Under the connector block of a servo motor, a window in the housing must be shut round three cable sockets, which it also has to hold upright for plugging. The window is 17 across by 13.5 along, with corners of radius 3.5, and has a ledge 0.75 wide at each end of its width, 4 below the top. From the window's centre, written as across and along, the sockets stand at (0, -3.55), (-2.6, 1.25) and (4.8, 1.25). They measure 10 x 4.4, 8.6 x 3.2 and 3.6 x 3.2. Each has two rims that stand out 0.3 all round, 4 apart, and is pushed in from below. The block's wall covers the last 2 mm of the window along. The housing passes 100 °C; 5,000 motors a year need one each.

Socket rims 0.3 proud have to pass holes that then hold them, so the piece must stretch. Silicone does, and it bears the heat. It is pressed in a simple mould that parts at the upper face.

The thickness is 4: that fits between the sockets' two rims, and it brings the top level with the pad while the underside rests on both ledges. The ledges take the push when a plug goes in, and once the block is on, its wall holds the edge down.

The outline is 0.1 larger than the window all round, so it stays in place by its own grip during assembly. The three holes have the sockets' own size, with corners of 0.5. The thinnest webs, between the two rows of sockets, are 1.0 wide.

CAD program (CadQuery, mm):

```python
"""Socket grommet. Shuts the pad's window and holds the three sockets; it lies on the window's two ledges, and the block's wall keeps it down.

x runs across, z along and y up. The origin is on the motor's axis, at the housing's front joint face: the top lies at y = 32, and the window's centre at x = 0, z = 10.75.
"""

import cadquery as cq

PAD_TOP = 32
WINDOW_W = 17
WINDOW_FROM = 4
WINDOW_TO = 17.5
WINDOW_R = 3.5
PHASE_SOCKET = (3, 3, 10, 4.4, 12, 6, 0, 7.2)
RESOLVER_SOCKET = (6, 1.25, 8.6, 3.2, 8, 4, -2.6, 12)
THERMISTOR_SOCKET = (2, 1.25, 3.6, 3.2, 8, 4, 4.8, 12)
SOCKET_WALL = 0.5
GROMMET_T, GROMMET_GRIP = 4, 0.1
SOCKETS = (PHASE_SOCKET, RESOLVER_SOCKET, THERMISTOR_SOCKET)

top = cq.Workplane("XZ", origin=(0, PAD_TOP, 0))

grommet = (
    top.center(0, (WINDOW_FROM + WINDOW_TO) / 2)
    .rect(WINDOW_W + 2 * GROMMET_GRIP, WINDOW_TO - WINDOW_FROM + 2 * GROMMET_GRIP)
    .extrude(GROMMET_T)
    .edges("|Y")
    .fillet(WINDOW_R + GROMMET_GRIP)
)

for _, _, width, thick, _, _, across, depth in SOCKETS:
    socket = (
        cq.Workplane("XZ", origin=(across, PAD_TOP, depth))
        .rect(width, thick)
        .extrude(GROMMET_T)
        .edges("|Y")
        .fillet(SOCKET_WALL)
    )
    grommet = grommet.cut(socket)

result = grommet
```
